A server's host computer is a 13 kg drawer that slides rearward into the chassis. This part ends its travel and holds the fixed half of its power connector. 1,000 a year.

Heights are from the top of the chassis floor, depths from the drawer's seated rear edge.

- The drawer's floor, 1.2 mm thick, arrives 7.6 mm up.
- Its plug, 40 × 14 mm, is centred 27 mm up on the centreline and reaches 10 mm past the edge. The drawer's circuit board ends 4 mm short of it.
- The socket stands behind, with a flange 70 × 21 × 2 mm and two 3.4 mm holes 30 mm either side of centre. It floats 1.5 mm.
- The chassis floor is 1.2 mm steel and must stay flush underneath.
- The closing lever can push the drawer with up to 730 N if its own stop comes late.
- Indoor air, up to 55 °C.

One bent angle can do both jobs: a plate for the drawer to meet and a foot for the floor. I punch it from 1.21 mm galvanised steel and bend it once. It is 80 mm wide, to carry the 70 mm socket flange, and 43 mm high.

The window is 44 × 18 mm, 2 mm clear of the plug all round, so the socket can use its full float. Two tapped M3 collars take the socket's screws. They stand 1.1 mm forward, inside the 4 mm that the circuit board leaves. The drawer's floor strikes solid sheet below the window.

The foot runs 20 mm rearward and takes two rivets, countersunk from below.

The full 730 N is a weak case. It acts 7.6 mm above the foot's middle, so the foot bends at 730 × 7.6 / 17.9 mm³ = 310 MPa at the rivet holes. Soft galvanised sheet may take a set there. The lever's own stop has to touch no later than this plate.

The model, in FreeCAD:

```python
"""Tray stop. Stops the tray (the drawer) and carries its power socket.

The top of the chassis floor is at z = 2.42, the drawer's seated rear edge at y = 640; y runs rearward.
"""

import math

import FreeCAD as App
import Part
from FreeCAD import Vector

SIDES = (-1, 1)
T = 1.21
BEND = 2 * T
RIVET_HOLE = 3.4
COLLAR_H = 1.1
TRAY_Z = 10
TRAY_Y = (10, 640)
HEAVY_PCB = 2.4
HOST_Z = TRAY_Z + 10
HOST_TOP = HOST_Z + HEAVY_PCB
INLET_Z = HOST_TOP + 7
INLET = (40, 14)
RIVETS = [(s * 25, TRAY_Y[1] + 12) for s in SIDES]
PAN_SCREWS = [(s * (INLET[0] / 2 + 10), INLET_Z) for s in SIDES]

y = TRAY_Y[1]
d = 3


def bend_point(r):
    """Middle of the bend's arc of radius r."""
    k = r * math.sqrt(0.5)
    return Vector(-40, y + 2 * T - k, BEND + 2 * T - k)


# Bent sheet
p = [
    Vector(-40, py, pz)
    for py, pz in (
        (y, INLET_Z + 16),
        (y, BEND + 2 * T),
        (y + 2 * T, BEND),
        (y + 20, BEND),
        (y + 20, BEND + T),
        (y + 2 * T, BEND + T),
        (y + T, BEND + 2 * T),
        (y + T, INLET_Z + 16),
    )
]
profile = [
    Part.LineSegment(p[0], p[1]),
    Part.Arc(p[1], bend_point(2 * T), p[2]),
    Part.LineSegment(p[2], p[3]),
    Part.LineSegment(p[3], p[4]),
    Part.LineSegment(p[4], p[5]),
    Part.Arc(p[5], bend_point(T), p[6]),
    Part.LineSegment(p[6], p[7]),
    Part.LineSegment(p[7], p[0]),
]
wire = Part.Wire([c.toShape() for c in profile])
stop = Part.Face(wire).extrude(Vector(80, 0, 0))

# Socket window
w, h = INLET[0] + 4, INLET[1] + 4
stop = stop.cut(Part.makeBox(w, T + 2, h, Vector(-w / 2, y - 1, INLET_Z - h / 2)))

# Tapped collars for the socket's screws
collars = [
    Part.makeCylinder((d + T) / 2, T + COLLAR_H, Vector(x, y + T, z), Vector(0, -1, 0))
    for x, z in PAN_SCREWS
]
stop = stop.multiFuse(collars).removeSplitter()
for x, z in PAN_SCREWS:
    stop = stop.cut(
        Part.makeCylinder(
            d / 2, T + COLLAR_H + 2, Vector(x, y + T + 1, z), Vector(0, -1, 0)
        )
    )

# Rivet holes
for rx, ry in RIVETS:
    stop = stop.cut(Part.makeCylinder(RIVET_HOLE / 2, T + 2, Vector(rx, ry, BEND - 1)))

result = stop
Part.show(result)
```
